- One of a pair of gripper fingers that lift round aluminium blanks, 70 mm across and 22 mm thick, in and out of a milling machine.
- Datum: y 0 is the jaw's outer face, y pointing outward along the stroke; z 0 is the gripper's rail, z pointing up. The jaw slides along y, so nothing may rub on the rail.
- Jaw: 10 mm wide, 23 mm high, with M4 threads at z 7 and z 18, 8 mm deep, for M4 x 12 cap screws.
- The gripped blank's axis is parallel to z at y −18. The blank lies over the jaw tops, and at least 12 mm of its thickness must stay free for the machine's vice.
- Closing force: up to 50 N a finger.
- Chips and coolant.
- 20,000 a year.

The blank must sit level and centred, so each finger gives it both a ledge and a curved wall. The ledge lies at z 24, 1 mm above the jaw. The wall is milled to the blank's 35 mm radius and stands 8 mm high, leaving 14 mm of the blank for the vice. A width of 25 mm wraps about 42° of the rim, enough for two fingers to centre it.

Seen across the stroke the outline is constant, so I extrude it in 6061-T6 and saw off slices; at 20,000 a year the die pays. The finger starts 1 mm above the rail. Its back slopes out from 10 mm thick at the foot to 23 mm at the top, where 6 mm remains behind the blank.

The screw heads sink to a seat 5 mm from the jaw, so the M4 x 12 screws get 7 mm of thread. Black anodising resists chips and coolant.

The part in FreeCAD (millimetres):

```python
"""Finger. y = 0 lies on the jaw's outer face, z = 0 on the rail; the step is bored to the blank."""

import FreeCAD as App
import Part
from FreeCAD import Vector

JAW_SHUT = 17
JAW_HOLES = (7, 18)
FINGER, FINGER_STEP, FINGER_SEAT, FINGER_BORE, FINGER_HEEL, FINGER_FLANK = (25, 23, 31), 8, 5, 8, (13, 15), 6
BLANK_D = 70
BLANK_OPEN = 1
METRIC = {2: (0.4, 2.4, 3.8, 1.5), 2.5: (0.45, 2.9, 4.5, 2), 3: (0.5, 3.4, 5.5, 2.5), 4: (0.7, 4.5, 7, 3), 5: (0.8, 5.5, 8.5, 4), 6: (1, 6.6, 10, 5)}


def counterbored(d, bore, above, below):
    """About the face that the head bears on."""
    r = METRIC[d][1] / 2
    head = Part.makeCylinder(bore / 2, above)
    shank = Part.makeCylinder(r, below, Vector(0, 0, -below))
    return head.fuse(shank)


def finger_screw_places():
    turn = App.Rotation(Vector(1, 0, 0), -90)
    return [App.Placement(Vector(0, FINGER_SEAT, z), turn) for z in JAW_HOLES]


def finger_profile():
    """Seen across the stroke: its back slopes down to the rail. A corner's third number is its radius."""
    (_, thick, high), (heel_y, heel_z) = FINGER, FINGER_HEEL
    return [(0, 1), (thick - heel_y, 1, 4), (thick, 1 + heel_z, 16), (thick, 1 + high, 2), (0, 1 + high)]


wide, thick, high = FINGER

corners = finger_profile()
points = [Vector(-wide / 2, c[0], c[1]) for c in corners]
finger = Part.Face(Part.makePolygon(points + points[:1])).extrude(Vector(wide, 0, 0))
for corner in corners:
    if len(corner) > 2:
        y, z, radius = corner
        edges = [e for e in finger.Edges if (e.CenterOfMass - Vector(0, y, z)).Length < 1e-4]
        finger = finger.makeFillet(radius, edges)

plan = Part.makeBox(wide, thick, high + 1, Vector(-wide / 2, 0, 0))
flanks = [
    e for e in plan.Edges
    if e.BoundBox.ZLength > high and abs(e.CenterOfMass.y - thick) < 1e-4
]
finger = finger.common(plan.makeFillet(FINGER_FLANK, flanks))

blank = Part.makeCylinder(BLANK_D / 2, FINGER_STEP, Vector(0, -JAW_SHUT - BLANK_OPEN, 1 + high - FINGER_STEP))
finger = finger.cut(blank)

screw = counterbored(4, FINGER_BORE, thick, FINGER_SEAT)
for place in finger_screw_places():
    finger = finger.cut(screw.transformed(place.toMatrix()))

result = finger.removeSplitter()
Part.show(result)
```
